Behind the drum bay of our chemical cabinet is a room with pumps. We need the hinged hatch between the two. Staff should be able to look for leaks before they open it.

Measure from the middle of the opening, seen from the bay. The opening is 582 mm wide and 612 high, in a 15 mm wall. Round it runs a rebate of 614 x 644 mm, 10 mm deep, with 20 mm corner radii. A gasket fills 2 mm of that depth, and the hatch should lie flush.

Two hinges stand on the left, 220 mm above and below the middle, with their pins 306 mm out. Each takes two M5 screws, 24 mm apart and 20 mm from the pin.

Also fit a bridge handle (two M6 screws, 117 mm apart) and a quarter-turn lock with a 22 mm body, a 50 mm T-handle and a cam that grips behind the wall and reaches 38 mm from the lock's axis.

The bay is 630 mm deep. Both sides see acid fumes. We build 20 a year.

Looking through the hatch asks for a clear sheet, and acid fumes for a plastic that stands them: tinted PVC, routed in one set-up. The rebate is 10 mm deep and the gasket takes 2, so an 8 mm sheet lies flush.

It measures 610 x 640 mm, which leaves 2 mm all round, and has 18 mm corners to follow the rebate. Swung open, it fits within the bay's 630 mm. At 4.4 kg (3.1 L x 1.4 kg/L) two hinges are enough.

The lock is 35 mm from the closing edge, 21 mm inside the opening. Its cam therefore grips 17 mm of wall, and its nut still clears the opening's edge.

The handle's screws are 21 mm from the same edge. That is as far out as their heads can go: on the inner side they pass the edge of the opening by less than 2 mm. Lock and handle stand one above the other, far enough apart for the T-handle to turn.

The model, in build123d:

```python
"""Service hatch."""

from build123d import *

CUT = Mode.SUBTRACT


def mid(pair):
    return (pair[0] + pair[1]) / 2


def span(pair):
    return pair[1] - pair[0]


def about(centre, size):
    return centre - size / 2, centre + size / 2


def row(count, pitch, centre=0):
    return [centre + (k - (count - 1) / 2) * pitch for k in range(count)]


def grid(us, vs):
    return [(u, v) for u in us for v in vs]


PANE = 8
DOOR_GAP = 2
SMALL_R = 18
HATCH_X = (116, 726)
HATCH_HEIGHT = 640
HATCH_HINGES = row(2, 440)
HINGE_SCREW = 20
HINGE_PITCH = 24
HANDLE_PITCH = 117
HATCH_HANDLE = (span(HATCH_X) / 2 - 21, 27)
CAM_LOCK_EDGE = 35
CAM_LOCK_DROP = 91
HATCH_LOCK = (span(HATCH_X) / 2 - CAM_LOCK_EDGE, -CAM_LOCK_DROP)
BUTTON_HOLE = 22.3


def pad(xs, ys, zs, r=0, mode=Mode.ADD, plane=Plane.XY):
    """A rectangle with corner radius r, extruded through zs."""
    with BuildSketch(plane.offset(zs[0])) as outline:
        with Locations((mid(xs), mid(ys))):
            RectangleRounded(span(xs), span(ys), r) if r else Rectangle(span(xs), span(ys))
    extrude(outline.sketch, span(zs), dir=plane.z_dir, mode=mode)


def slab(width, height, zs, r=0, mode=Mode.ADD):
    pad(about(0, width), about(0, height), zs, r, mode)


def discs(d, points, zs, mode=Mode.ADD, plane=Plane.XY):
    with BuildSketch(plane.offset(zs[0])) as circles:
        with Locations(*points):
            Circle(d / 2)
    extrude(circles.sketch, span(zs), dir=plane.z_dir, mode=mode)


def holes(d, points, zs, plane=Plane.XY):
    discs(d, points, zs, CUT, plane)


def hinge_holes(edge, side, heights, zs, middle=0, d=5):
    """For the hinge leaves on one side of a door's edge: tapped M5 in a wall, clear in a pane."""
    holes(d, [(edge + side * HINGE_SCREW, middle + h + v) for h in heights for v in row(2, HINGE_PITCH)], zs)


def pane(us, vs, r, side, hinges, square_edge=False):
    """The sheet of a door that hangs on its left (side -1) or right (1) edge."""
    slab(span(us), span(vs), (-PANE, 0), r)
    if square_edge:
        pad(sorted((0, -side * span(us) / 2)), about(0, span(vs)), (-PANE, 0))
    hinge_holes(side * (span(us) + DOOR_GAP) / 2, -side, hinges, (-PANE, 0), d=5.5)


with BuildPart() as part:
    pane(HATCH_X, (0, HATCH_HEIGHT), SMALL_R, -1, HATCH_HINGES)
    holes(6.6, grid([HATCH_HANDLE[0]], row(2, HANDLE_PITCH, HATCH_HANDLE[1])), (-PANE, 0))
    holes(BUTTON_HOLE, [HATCH_LOCK], (-PANE, 0))

result = part.part
```
